A carrier's axle rocks on a lengthwise pin. Between pin and axle sits a rocker with two sides, and I need the side. Everything is measured from the pin's axis.

It holds a bush of 140 mm outside diameter on the axis. It stands on two foot plates, each 200 mm long, centred 500 mm either side, with tops 182 mm below. Seats for polyurethane buffers, 170 mm long and centred 480 mm out, butt against its inner face, with their tops 10 mm below the axis. A gear case that moves with it rises to 177 mm below, within 245 mm of the middle. From its inner face to the fixed yoke outside there are 59.5 mm, and the bush's flange needs 8 of them.

Laden, the bush presses down with 213 kN, and with 372 when a box lands hard. 160 a year, outdoors.

The load goes in at the middle and out at two feet, so the side is a beam on edge. I flame-cut it from 50 mm S355 plate, which leaves 1.5 mm beside the bush's flange.

A hard landing gives 186 kN × 0.5 m = 93 kN m at the pin. The plate is 290 mm high there, from 150 below the axis to 140 above, less the 140 mm bore. That leaves about 600,000 mm³ and 155 MPa, before the rocker's other plates help.

The lower edge clears the gear case by 27 mm, then runs down to the feet. The upper edge slopes from the pin to a flat shoulder 10 mm below the axis, flush with the buffer seats. Each leg is 184 mm long at the foot, so 8 mm of foot plate shows at either end for the weld. The corners over the pin and under the arch are rounded to 100 mm.

Welding would pull the bore out of line, so it is cut undersize and bored and honed afterwards.

The model, in FreeCAD:

```python
"""Rocker cheek: one side of the rocker. Heights are measured from the floor, so the pin's axis lies at z = 1000."""

import FreeCAD as App
import Part
from FreeCAD import Vector

PIVOT_Z = 1000
CHEEK_T = 50
BUSH_OD = 140
BUFFER_SEAT_Z = 990
SADDLE_X = 500
SADDLE_PLATE = (200, 550, 40)
WHEEL_Z = 613
ARM_H = 250
ARM_TOP = WHEEL_Z + ARM_H / 2
SADDLE_Z = ARM_TOP + SADDLE_PLATE[2]


def outline(*corners):
    """A polygon of the cheek's thickness; a corner (u, v, r) is rounded."""
    points = [Vector(c[0], -CHEEK_T / 2, c[1]) for c in corners]
    face = Part.Face(Part.makePolygon(points + points[:1]))
    plate = face.extrude(Vector(0, CHEEK_T, 0))
    for u, v, radius in (c for c in corners if len(c) > 2):
        middle = Vector(u, 0, v)
        edges = [e for e in plate.Edges if e.CenterOfMass.distanceToPoint(middle) < 0.01]
        plate = plate.makeFillet(radius, edges)
    return plate


def both(corners):
    """The corners of one half, then those of its mirror image."""
    return [*corners, *((-c[0], *c[1:]) for c in reversed(corners))]


ROCKER_FOOT_Z = SADDLE_Z + SADDLE_PLATE[2]


def make_rocker_cheek():
    near, far = SADDLE_X - SADDLE_PLATE[0] / 2 + 8, SADDLE_X + SADDLE_PLATE[0] / 2 - 8
    cheek = outline(*both([(130, 1140, 100), (385, BUFFER_SEAT_Z), (far - 15, BUFFER_SEAT_Z), (far, ROCKER_FOOT_Z), (near, ROCKER_FOOT_Z), (260, 850, 100)]))
    bore = Part.makeCylinder(BUSH_OD / 2, CHEEK_T + 2, Vector(0, -CHEEK_T / 2 - 1, PIVOT_Z), Vector(0, 1, 0))
    return cheek.cut(bore)


result = make_rocker_cheek()
Part.show(result)
```
